Design the lever that pushes the right half of a floor robot's bumper forward and reports a hit.

Datum: the pivot axis, x right, y forward, z up from the washer under the pivot.

- Pivot post: 5.9 mm across at z 0, 6.0 at its shoulder at z 5.2.
- Bumper: vertical inner wall of radius 157.5 about the point (-40, -124). Touch it 33 degrees right of straight ahead, as seen from that point, at about z 3. It moves straight back by 4 mm.
- Extension spring: pulls with 3.4 N toward a post at (34, -16), at z 3.
- Light barrier: infrared beam along y at x -1, y -22. Its slot is 3.2 mm wide, with its floor at z -5.8 and its top at z -0.9. The beam must be free at rest and blocked when the bumper is in.

The bumper has its own end stops, so only the spring loads the lever. It must swing freely for years without oil. We build 50,000 a year.

One moulding can be lever, bearing and flag. Acetal slides dry on the post and against the bumper. It is coloured with carbon black, because the flag must stop infrared.

- **Arm:** a plate 3 mm thick and 5 mm wide ends in a round nose of 3 mm radius at (44.1, 5.6), which rolls and slides on the bumper's wall. The spring gives 3.4 x 16 = 54 N mm. That is 1.6 N at the nose, over a lever of 34 mm, and about 54 / 12.5 = 4.3 MPa in the arm.
- **Hub:** 10 mm across and 4.9 mm high, so it can't tilt far. The bore has about 0.35 mm of play on the tapered post.
- **Flag:** 4 mm of bumper travel turns the lever 5.4 degrees and moves its tail 2.1 mm. The flag's edge rests at x 0, 1 mm from the beam, and crosses it about halfway. It is 1.4 mm thick in the 3.2 mm slot and ends 1.3 mm above the slot's floor.
- **Spring eye:** a 1.6 mm hole in the tail.

The model, in FreeCAD:

```python
"""Right bumper arm. Lever that pushes the bumper out.

The pivot is the z axis, but heights count from the ground under the robot: the washer's top, z 0 in the brief, is z 57 here."""

import math
import FreeCAD as App
import Part
from FreeCAD import Vector

LEAST_DRAFT = 0.6
BOSS_D = 6
SHOULDER_Z = 71
SKIN, SKIN_LEAN, FOOT_BEVEL = 2.5, 0.6, 1
BUMPER_R = 160.5
BUMPER_FOOT_Z = 15.5
ARM_X, ARM_Y, ARM_Z, ARM_T, ARM_HUB_Z = 40, 124, 58.5, 3, (57, 62)
ARM_TIP_ANGLE = 33
ARM_TIP_R = 3
ARM_TAIL = 22
ARM_SPRING_Y = 108
ARM_TAIL_W = 5


def tan(degrees):
    return math.tan(math.radians(degrees))


def polar(r, degrees, x=0, y=0):
    return x + r * math.cos(math.radians(degrees)), y + r * math.sin(math.radians(degrees))


def slot(a, b, width, height):
    """A bar with round ends, centred on a and b."""
    r = width / 2
    along = (b - a).normalize() * r
    side = Vector(-along.y, along.x, 0)
    outline = Part.Wire([
        Part.LineSegment(a - side, b - side).toShape(),
        Part.Arc(b - side, b + along, b + side).toShape(),
        Part.LineSegment(b + side, a + side).toShape(),
        Part.Arc(a + side, a - along, a - side).toShape(),
    ])
    return Part.Face(outline).extrude(Vector(0, 0, height))


def slab(x0, x1, y0, y1, z0, z1, draft=0):
    """A block of the given size at z0, that narrows toward z1 by its draft."""
    sections = []
    for z, less in ((z0, 0), (z1, abs(z1 - z0) * tan(draft))):
        sections.append(Part.makePolygon([
            Vector(x0 + less, y0 + less, z),
            Vector(x1 - less, y0 + less, z),
            Vector(x1 - less, y1 - less, z),
            Vector(x0 + less, y1 - less, z),
            Vector(x0 + less, y0 + less, z),
        ]))
    return Part.makeLoft(sections, True, True)


def skin_r(r, foot, z):
    """Outer radius at the height z of a wall that is r at its foot."""
    return r - SKIN_LEAN * (z - foot - FOOT_BEVEL) / (SHOULDER_Z - foot - FOOT_BEVEL)


ARM_TIP = polar(skin_r(BUMPER_R, BUMPER_FOOT_Z, ARM_Z + ARM_T) - SKIN - ARM_TIP_R, 90 - ARM_TIP_ANGLE, -ARM_X, -ARM_Y)

x, y = ARM_TIP
hub_z0 = ARM_HUB_Z[0] + 0.1
hub_h = ARM_HUB_Z[1] - ARM_HUB_Z[0]
bore_r = (BOSS_D + 0.25) / 2

arm = slot(Vector(2, 0, ARM_Z), Vector(x - 2, y - 2, ARM_Z), ARM_TAIL_W, ARM_T)
arm = arm.multiFuse([
    Part.makeCylinder(ARM_TIP_R, ARM_T, Vector(x, y, ARM_Z)),
    Part.makeBox(ARM_TAIL_W, ARM_TAIL + 2, ARM_T, Vector(-ARM_TAIL_W / 2, -ARM_TAIL - 1, ARM_Z)),
    Part.makeCylinder(5, ARM_HUB_Z[1] - hub_z0, Vector(0, 0, hub_z0)),
]).removeSplitter()
arm = arm.cut(Part.makeCylinder(0.8, ARM_T, Vector(0, ARM_SPRING_Y - ARM_Y, ARM_Z)))
arm = arm.cut(Part.makeCone(bore_r, bore_r + hub_h * tan(LEAST_DRAFT), hub_h, Vector(0, 0, ARM_HUB_Z[0])))
arm = arm.fuse(slab(0, ARM_TAIL_W / 2, -ARM_TAIL - 0.7, -ARM_TAIL + 0.7, ARM_Z, ARM_Z - 6, LEAST_DRAFT))

result = arm.removeSplitter()
Part.show(result)
```
